Wanted: the connector end of a dry electronics tube that works at 300 m depth. Four are needed a year.

1. The tube is 152.4 mm outside. Its mouth is 142.5 mm wide for 14 mm, then tapers over 4 mm to a seal bore of 140.2 mm that runs on to 36 mm depth.
2. Four M5 screws enter through the tube wall, 90 degrees apart and 8 mm from its end.
3. Eight cable connectors with M12 × 1.5 threads, 17 mm across flats, and one with M24 × 1.5 and a 43 mm sleeve. All must be reachable by hand.
4. Inside, a tray of circuit boards hangs on two M5 screws, 24 mm apart and 12 mm above the axis.
5. The tube lies on rubber, insulated from the rest of the vehicle, so it needs its own zinc anode, 30 mm in diameter with an M6 screw.
6. Sea pressure 3 N/mm². The cap must come off with a screwdriver.

The seal bore starts 18 mm inside the tube, so the cap has a 34 mm plug, 140.1 mm across, with two O-ring grooves in its inner part. Nearer the flange the plug steps up to 142.3 mm and fills the mouth. The four M5 threads sit there, outside the seals, where a leaking screw does no harm.

Plug and 12 mm flange together are 46 mm thick, so 3 N/mm² bends the cap with only about 9 N/mm². Turned 6061-T6 suits the seal surfaces; powder coating protects the outside.

Eight ports stand 36 degrees apart at 48 mm radius, 29.7 mm from one to the next. The remaining gap of 108 degrees takes the large connector and its sleeve. The anode's blind M6 is in the centre. Two shallow notches under the flange's edge give a screwdriver its hold.

The model, in CadQuery:

```python
"""Electronics rear cap. z runs along the tube's axis, from 0 at the tube's end outward; above the axis is +y."""

import math
import cadquery as cq

PITCH = {3: 0.5, 4: 0.7, 5: 0.8, 6: 1, 8: 1.25, 10: 1.5, 12: 1.75, 16: 2}  # metric coarse
DEEP = {3: 8, 4: 10, 5: 12, 6: 14, 8: 18, 10: 24, 12: 28, 16: 32}  # usual depth of a blind thread
PORT_DEEP = {12: 16, 16: 14, 24: 18}
FINE = 1.5  # pitch of all ports and connector threads, ISO 261 fine
polar = lambda r, angle, at=(0, 0): (at[0] + r * math.cos(math.radians(angle)), at[1] + r * math.sin(math.radians(angle)))
POD_D = 152.4
POD_CAP_T = 12
POD_SCREW_Z = -8
POD_GROOVES, POD_SPIGOT, POD_SCREW_DEEP = (-31, -24), 34, 12
POD_PLUG = 140.1
POD_GROOVE = 135.6
POD_RELIEF = 142.5
POD_RELIEF_L = 14
POD_STEP = POD_RELIEF - 0.2
POD_CAP = [(0, -POD_SPIGOT), (POD_PLUG, -POD_SPIGOT, 1), *[p for z in POD_GROOVES for p in ((POD_PLUG, z), (POD_GROOVE, z), (POD_GROOVE, z + 4), (POD_PLUG, z + 4))],
           (POD_PLUG, 1 - POD_RELIEF_L), (POD_STEP, 1 - POD_RELIEF_L, 0.5), (POD_STEP, 0), (POD_D, 0, 0.3), (POD_D, POD_CAP_T, 1.5), (0, POD_CAP_T)]
POD_PRY, POD_PRY_SIZE = [polar(78, a) for a in (135, 315)], (12, 3)  # a screwdriver levers a cap off its seals
POD_PORTS = [polar(48, 170 + 36 * k) for k in range(8)]
POD_POWER = polar(46, 118)
TRAY_SCREWS = [(-12, 12), (12, 12)]


def chamfered(section):
    """The (radius, z) points of a half section, with its chamfers."""
    points, out = [cq.Vector(p[0] / 2, p[1]) for p in section], []
    for k, p in enumerate(points):
        near = (points[k - 1], points[(k + 1) % len(points)])
        out += [p + (q - p).normalized() * section[k][2] for q in near] if len(section[k]) == 3 else [p]
    return [(round(p.x, 4), round(p.y, 4)) for p in out]


def turned(section):
    """The solid that a half section makes around the z axis."""
    return cq.Workplane("XZ").polyline(chamfered(section)).close().revolve(360, (0, 0, 0), (0, 1, 0))


def tapped(d, depth=0):
    """The room of a blind tapped hole that runs down from z = 0: the drill goes three pitches further."""
    depth, pitch = depth or DEEP[d], PITCH[d]
    core, floor = d - pitch, depth + 3 * pitch
    return turned([(0, -floor - 0.3 * core), (core, -floor), (core, -depth), (d, -depth), (d, 0), (0, 0)])


def ported(body, d, places):
    """Drills ports through the cap from its outer face, threaded to their usual depth."""
    return body.faces(">Z").workplane(origin=(0, 0, 0)).pushPoints(places).cboreHole(d - FINE, d, PORT_DEEP[d])


cap = turned(POD_CAP)

screw = tapped(5, POD_SCREW_DEEP).rotate((0, 0, 0), (0, 1, 0), 90).translate((POD_STEP / 2, 0, POD_SCREW_Z))
for k in range(4):
    cap = cap.cut(screw.rotate((0, 0, 0), (0, 0, 1), 90 * k))

cap = ported(cap, 12, POD_PORTS)
cap = cap.cut(tapped(6).translate((0, 0, POD_CAP_T)))  # for the anode
cap = cap.cut(cq.Workplane("XY").pushPoints(POD_PRY).circle(POD_PRY_SIZE[0] / 2).extrude(POD_PRY_SIZE[1]))

cap = ported(cap, 24, [POD_POWER])
for x, y in TRAY_SCREWS:
    cap = cap.cut(tapped(5).rotate((0, 0, 0), (1, 0, 0), 180).translate((x, y, -POD_SPIGOT)))

result = cap
```
